A pool hose pushes onto a cleaner's spigot. Its end is among the first things to touch the pool wall, so it needs a soft cover that also hides the open edge of the cuff.

Zero is the hose's end, positive along the hose. The hose is soft polyethylene, 41 mm outside. Its first groove runs from 17 to 19.5 mm and is only 0.8 mm deep. The spigot that enters it is 38.6 mm in diameter at the hose's end. Its flange is 46 mm across and lies well clear, 17 mm below.

The cover goes on over the hose's end before the hose is pushed home, stays with the hose when it comes off, and needs no glue. The hose flexes beyond 30 mm, so stop short of that. Sun, chlorine, rubbing on tile. We use 30,000 a year.

Rubbing on tile and snapping over a hose both suit TPU, moulded as one ring 27 mm long and 47.4 mm across at its widest.

A bead inside stands 0.7 mm proud and drops into the hose's first groove, 17 mm from the end. That holds the sleeve without glue, and TPU stretches easily over so low a bead. Toward the hose's end the bore closes to 40.6 mm, a light squeeze on the 41 mm cuff, so the sleeve does not rattle. A small inner lip, 39.2 mm in bore, reaches 1 mm past the end and covers the cuff's edge, and still clears the 38.6 mm spigot.

The sleeve ends 26 mm along the hose, short of where it flexes. Outside it swells in a gentle cone from 43.8 mm, rounded over at the widest point, and both edges are rounded, so it glances off a wall. The mould parts at the widest point, so the outside needs no slides.

The part in build123d (millimetres):

```python
"""Hose sleeve. z runs along the hose, whose end lies at z = 387."""

from math import radians, tan
from build123d import *

CUFF_R, CUFF_GRIP = 19, 0.3                           # the cuff of a 38 mm pool hose, and the stretch at its mouth
SPIGOT_TAPER = 1
HOSE_R = 20.5
HOSE_START = 387
CUFF_END, CUFF_GROOVE = 404, 0.8                      # the first grooves are shallow
SLEEVE_R, SLEEVE_S = 23.7, (386, 413)


def slope(angle):
    return tan(radians(angle))


def path(corners, closed=True):
    """Lines through the corners and arcs that round them; a radius that doesn't fit shrinks."""
    points, count = [Vector(c[0], c[1]) for c in corners], len(corners)
    sides = [points[(k + 1) % count] - points[k] for k in range(count)]
    turns = [radians(sides[k - 1].get_angle(sides[k])) for k in range(count)]
    wanted = [c[2] * tan(turn / 2) if len(c) > 2 else 0 for c, turn in zip(corners, turns)]
    fits = [min(1, 0.98 * sides[k].length / (wanted[k] + wanted[(k + 1) % count] + 1e-9)) for k in range(count)]
    edges, ends = [], []
    for k, point in enumerate(points):
        back, before, after = wanted[k] * min(fits[k - 1], fits[k]), sides[k - 1].normalized(), sides[k].normalized()
        ends.append((point - before * back, point + after * back))
        if k:
            edges.append(Edge.make_line(ends[k - 1][1], ends[k][0]))
        if back:
            edges.append(Edge.make_tangent_arc(ends[k][0], before, ends[k][1]))
    return edges + [Edge.make_line(ends[-1][1], ends[0][0])] * closed


def outline(corners, plane=Plane.XY):
    """A sketch through the corners, rounded where they have a radius."""
    with BuildSketch(plane) as shape:
        make_face(path(corners))
    return shape.sketch


def turned(corners):
    """A solid of revolution about z through corners (r, z)."""
    with BuildPart() as solid:
        revolve(outline(corners, Plane.XZ), Axis.Z)
    return solid.part


def spigot_r(s):
    return CUFF_R + CUFF_GRIP + (HOSE_START - s) * slope(SPIGOT_TAPER)


(low, high), crest = SLEEVE_S, HOSE_R - CUFF_GROOVE + 0.1
# A bead snaps into the hose's first groove
bead = [(HOSE_R, CUFF_END + 2.5), (crest, CUFF_END + 1.9), (crest, CUFF_END + 0.6), (HOSE_R, CUFF_END)]
with BuildPart() as sleeve:
    add(turned([(spigot_r(low) + 0.3, low), (SLEEVE_R - 1.8, low, 0.8), (SLEEVE_R, low + 15, 20), (SLEEVE_R - 0.3, high, 1), (HOSE_R + 0.5, high), (HOSE_R + 0.1, high - 1),
                *bead, (HOSE_R - 0.2, HOSE_START), (spigot_r(low) + 0.3, HOSE_START)]))

result = sleeve.part
```
